An upholstered bed stands partly on short round feet, screwed on by the buyer.

- The underside of the bed's wood is 56 mm above the floor. A 1 mm cover lies under it, with an opening on the foot's axis: a 21 mm hole or, depending on the place, a wider gap.
- On that axis is an M8 steel thread. Depending on the place, it starts 5.5 or 12.5 mm above the wood's underside and is 11 mm long.
- The bolt is M8 x 35, with a flat head 19 mm wide and 3.3 mm high, turned from below with a 5 mm key.
- The narrowest member above is 72 mm wide, and the foot is centred on it.
- Load: 1,600 N downward.
- Floors: wood, tile or carpet, mopped now and then. The head must not touch them.
- Six per bed: 30,000 a year.

With 30,000 a year and wet floors, an injection-moulded polypropylene cup is the natural choice. It is 60 mm across at the top, inside the 72 mm member, and tapers by 1° for draft.

A solid 60 mm block would sink and cool slowly, so the foot is a 2.5 mm shell, open at the top, with six thin ribs to a central boss. The well opens downward, so the mould pulls straight.

The 19 mm boss stands 1 mm above the rim, through the cover's opening, and bears on wood, not on fabric. If it takes all 1,600 N, the wall round the well below it sees about 9 N/mm².

The bolt's head seats 46 mm above the floor, in a 21 mm well. The 10 mm of plastic over it leaves 25 mm of bolt, enough to fill either thread.

CAD program (FreeCAD, mm):

```python
"""Foot. A ribbed cup. Its boss reaches through the cover to the wood, and the bolt's head sits high up in its well."""

from math import radians, sin
import FreeCAD as App
import Part
from FreeCAD import Vector

FOOT_H = 55
COVER = 1
BOLT_HOLE = 9
BOLT_HEAD = 19
FOOT_D = 60
FOOT_R = 5
FOOT_DRAFT = 1
FOOT_WALL, FOOT_WELL, FOOT_SEAT, FOOT_RIBS, RIB_ROOT, RIB_TIP, RIB_R = 2.5, 21, 10, 6, 2, 1, 0.8
FOOT_BOSS = BOLT_HEAD
CORE_Z = FOOT_H + COVER
Z_AXIS = Vector(0, 0, 1)


def turned(profile):
    """A solid of revolution about Z from (radius, z) points. Its seam lies at -Y, inside a rib."""
    points = [Vector(0, -r, z) for r, z in profile]
    return Part.Face(Part.makePolygon(points + points[:1])).revolve(Vector(0, 0, 0), Z_AXIS, 360)


def rings(shape, z):
    """The circular edges at height z."""
    return [e for e in shape.Edges if isinstance(e.Curve, Part.Circle) and abs(e.CenterOfMass.z - z) < 0.1]


def foot_room():
    """The hollow between the foot's wall, ribs and boss."""
    lean = FOOT_H * sin(radians(FOOT_DRAFT))
    rim, well, neck, shelf = FOOT_D / 2 - FOOT_WALL, FOOT_WELL / 2 + FOOT_WALL, FOOT_BOSS / 2, CORE_Z - FOOT_SEAT + FOOT_WALL
    room = turned([(well + lean, FOOT_WALL), (rim - lean, FOOT_WALL), (rim, FOOT_H), (neck, FOOT_H), (neck + 0.2, shelf), (well, shelf)])
    room = room.makeFillet(FOOT_R - FOOT_WALL, rings(room, FOOT_WALL))
    room = room.makeFillet(FOOT_WALL / 2, rings(room, shelf))

    points = [Vector(-RIB_ROOT / 2, 0, 0), Vector(RIB_ROOT / 2, 0, 0), Vector(RIB_TIP / 2, 0, FOOT_H), Vector(-RIB_TIP / 2, 0, FOOT_H)]
    rib = Part.Face(Part.makePolygon(points + points[:1])).extrude(Vector(0, -FOOT_D / 2, 0))
    for k in range(FOOT_RIBS):
        room = room.cut(rib.rotated(Vector(0, 0, 0), Z_AXIS, k * 360 / FOOT_RIBS))

    pockets = []
    for pocket in room.Solids:
        sides = [f for f in pocket.Faces if isinstance(f.Surface, Part.Plane) and abs(f.normalAt(0, 0).z) < 0.5]
        edges = [e for f in sides for e in f.Edges if e.CenterOfMass.z < FOOT_H - 1]
        pockets.append(pocket.makeFillet(RIB_R, edges))
    return Part.makeCompound(pockets)


lean = FOOT_H * sin(radians(FOOT_DRAFT))
bore, neck, seat = BOLT_HOLE / 2, FOOT_BOSS / 2, CORE_Z - FOOT_SEAT
foot = turned([(FOOT_WELL / 2 + lean, 0), (FOOT_D / 2 - lean, 0), (FOOT_D / 2, FOOT_H), (neck, FOOT_H), (neck, CORE_Z), (bore, CORE_Z),
               (bore, seat), (FOOT_WELL / 2, seat)])
foot = foot.makeFillet(FOOT_R, rings(foot, 0))
foot = foot.makeFillet(RIB_R, [e for e in rings(foot, seat) if e.Curve.Radius > neck])
foot = foot.cut(foot_room())

result = foot
Part.show(result)
```
